Water, detergent or 70% ethanol spilled on a centrifuge's deck must be turned back at its front edge, before it reaches two lid strikes' slots or a live circuit board. In mm from the spindle (x forward) and the bench (z up), the level deck at z 304 bends down by 16° at x 258 and meets a 3 mm steel bulkhead with its rear face at x 291; the bulkhead's top edge is at z 313 up to 243 mm either side of the middle, and at z 324 beyond. The strikes, 12.7 mm thick, drop through at 220 mm either side, from x 261 to 288; in front of the bulkhead a 6 mm slot over the board ends at a plastic cover's rim (x 300, z 314; beyond 243 mm from the middle the rim rises to x 305, z 325 to 328, and the slot is about 11 mm wide) and must be closed too, all between lid walls 558 mm apart, on 2,000 machines a year.

The part must follow a bent deck, a stepped steel edge and a plastic rim, and seal on all three. A soft EPDM moulding does this in one piece, and EPDM stands water, detergent and ethanol.

It is 555 mm long. Its underside lies flat on the deck and then falls by 16° with it. The kerb's top stands 3 mm above the level deck at the rear and 4 mm above that level at the bulkhead, so it drains backward.

Openings 16.7 mm wide leave 2 mm on each side of the strikes and start 2 mm behind them, so the lid can close without rubbing.

A lip 2.5 mm thick runs over the bulkhead's top edge and ends at x 305. It bridges the 6 mm slot and lies about 5 mm on the cover's rim. It is moulded to overlap the rim by 0.4 mm, so it presses on it; glue on the deck and the bulkhead holds the sill down. At both ends the lip steps up to follow the bulkhead's higher edge. There it does not lie on the cover's rim but butts against its rear edge, with 0.5 mm of squeeze at most.

The part in CadQuery (millimetres):

```python
"""Sill."""

from math import cos, radians, sin, tan
import cadquery as cq

PLATE = 3.04
SLAB = 12.7
HALF, SEAM, DECK = 282.5, 294, 304
BULKHEAD = SEAM - PLATE
FLAP_X = 258
FLAP_ANGLE = 16
KERB = 4
RECESS = 243
WALL_TOP, WALL_EAR, SILL_LIP, SILL_LIP_X = 313, 324, 2.5, 305  # the bulkhead's top edge and the sill's lip over it
SLANT = [(SEAM, 299), (SEAM + 16, 339)]  # where the front covers meet the lid
PANEL_H = 76
PANEL_TOP = (362 - PANEL_H * sin(radians(32)), 249 + PANEL_H * cos(radians(32)))
STRIKE_YS = (-220, 220)


def both_sides(*side):
    """A closed list of corners from those of the +x half."""
    return [*side, *[(-x, y) for x, y in reversed(side)]]


def make_bulkhead():
    """The top of the bulkhead, with its ears beside the recess."""
    return (
        cq.Workplane("YZ", origin=(BULKHEAD, 0, 0))
        .polyline(both_sides((HALF - 5, DECK), (HALF - 5, WALL_EAR), (RECESS, WALL_EAR), (RECESS, WALL_TOP)))
        .close()
        .extrude(PLATE)
        .edges("|X")
        .filter(lambda e: abs(e.Center().y) < RECESS + 1)
        .fillet(2)
    )


def console_rim():
    """The wide cover's rim in front of the slant, with the recess for the controls."""
    x, z = PANEL_TOP
    recess = (
        cq.Workplane("XZ")
        .polyline([(280, z + 0.8), (x, z), (x, 360), (280, 360)])
        .close()
        .extrude(HALF, both=True)
        .intersect(
            cq.Workplane("XY")
            .polyline([(280, -RECESS), (390, -RECESS - 2), (390, RECESS + 2), (280, RECESS)])
            .close()
            .extrude(400)
        )
    )
    return (
        cq.Workplane("XZ")
        .polyline([*SLANT, (320, SLANT[1][1]), (320, SLANT[0][1])])
        .close()
        .extrude(HALF, both=True)
        .cut(recess)
    )


sill = (
    cq.Workplane("XZ")
    .polyline([
        (FLAP_X - 9, DECK),
        (FLAP_X, DECK),
        (BULKHEAD, DECK - (BULKHEAD - FLAP_X) * tan(radians(FLAP_ANGLE))),
        (BULKHEAD, DECK + KERB),
        (FLAP_X - 6, DECK + KERB - 1),
    ])
    .close()
    .extrude(HALF - 5, both=True)
    .edges(cq.selectors.NearestToPointSelector((FLAP_X - 6, 0, DECK + KERB - 1)))
    .fillet(3)
)
sill = sill.union(
    cq.Workplane("XY", origin=(BULKHEAD - SILL_LIP, 0, DECK))
    .box(SILL_LIP, 2 * RECESS, WALL_TOP + SILL_LIP - DECK, centered=(False, True, False))
)
sill = sill.cut(
    cq.Workplane("XY", origin=(0, 0, DECK - 15))
    .pushPoints([(BULKHEAD, y) for y in STRIKE_YS])
    .rect(2 * (BULKHEAD - FLAP_X - 1), SLAB + 4)
    .extrude(WALL_EAR - DECK + 15)
    .edges("|Z")
    .fillet(1)
)

lip = (
    cq.Workplane("YZ", origin=(BULKHEAD, 0, 0))
    .polyline(both_sides(
        (RECESS + 2, WALL_TOP),
        (RECESS + 2, WALL_EAR),
        (HALF - 5, WALL_EAR),
        (HALF - 5, WALL_EAR + SILL_LIP),
        (RECESS - 1.5, WALL_EAR + SILL_LIP),
        (RECESS - 1.5, WALL_TOP + SILL_LIP),
    ))
    .close()
    .extrude(SILL_LIP_X - BULKHEAD)
)
lip = (
    lip.edges("|X")
    .filter(lambda e: abs(e.Center().y) < RECESS and e.Center().z > WALL_EAR)
    .fillet(3)
)
lip = (
    lip.edges("|X")
    .filter(lambda e: abs(e.Center().y) < RECESS and e.Center().z < WALL_TOP + SILL_LIP + 0.1)
    .fillet(1)
)

sill = (
    sill.union(lip)
    .cut(make_bulkhead())
    .cut(console_rim().translate((0.4, 0, -0.4)))  # the lip presses on the wide cover's rim
)

result = sill
```
